A fishing reel's spool is braked by pressing on the end of its shaft. This part sits between the turning shaft and two disc springs under a screw cap. Heights are from the shaft's end face, outward.
- Shaft end: hardened steel, flat, 2.4 mm across; it spins fast while line runs out.
- Housing bore round the part: 8.2 mm, from -0.5 mm up to the housing's end face at 0.8 mm.
- Springs: 8 mm outside, 4.2 mm bore, 0.4 mm thick each, set rim to rim, so that their inner edges bear on the part and on the cap. They need centring.
- Cap: flat inside, with a central recess 4.1 mm across and 0.35 mm deep. With the springs pressed flat it must still be 0.5 mm off the housing's end face.
- Thrust: up to 250 N.
- Grease and traces of salt water.
- Yearly need: 6,000.

The shaft rubs on a spot only 2.4 mm across, so 250 N makes 55 MPa there. I choose phosphor bronze, which runs well on hard steel and stands salt.

The pad is a disc of 8.0 mm, guided by the 8.2 mm bore. Its thickness follows from the cap: two flat springs are 0.8 mm high, the housing ends at 0.8 mm, and 0.5 mm must remain, so the disc is 0.5 mm thick.

A peg of 3.9 mm centres the springs in their 4.2 mm bores. It is 1.1 mm high, with its last 0.3 mm bevelled to lead the springs on. Flat springs and the cap's recess leave 1.15 mm, so the peg never touches the cap. It also backs up the thin disc just where the shaft pushes.

Peg and rim are turned on the bar; then the running side is faced flat.

The part in OpenSCAD (millimetres):

```openscad
// Cap pad. Z runs outward from the middle of the spool; the brief's heights start at SHAFT_END.

$fn = 96;

SHAFT_END = 50.8;
CAP_SPRINGS = [8, 4.2, 0.4, 1.15];  // outside, bore, thickness, height of the pair as set (1.2 free)
CAP_PAD_R = CAP_SPRINGS[0] / 2;
CAP_PAD_TOP = SHAFT_END + 0.5;
CAP_PEG_R = CAP_SPRINGS[1] / 2 - 0.15;  // the pad's peg centres the springs
CAP_PAD_OUT = [
    [CAP_PAD_R, SHAFT_END],
    [CAP_PAD_R, CAP_PAD_TOP],
    [CAP_PEG_R, CAP_PAD_TOP],
    [CAP_PEG_R, CAP_PAD_TOP + 0.8],
    [CAP_PEG_R - 0.3, CAP_PAD_TOP + 1.1]
];

module cap_pad() {
    rotate_extrude()
        polygon(concat(
            [[0, SHAFT_END]],
            CAP_PAD_OUT,
            [[0, CAP_PAD_OUT[len(CAP_PAD_OUT) - 1][1]]]
        ));
}

cap_pad();
```
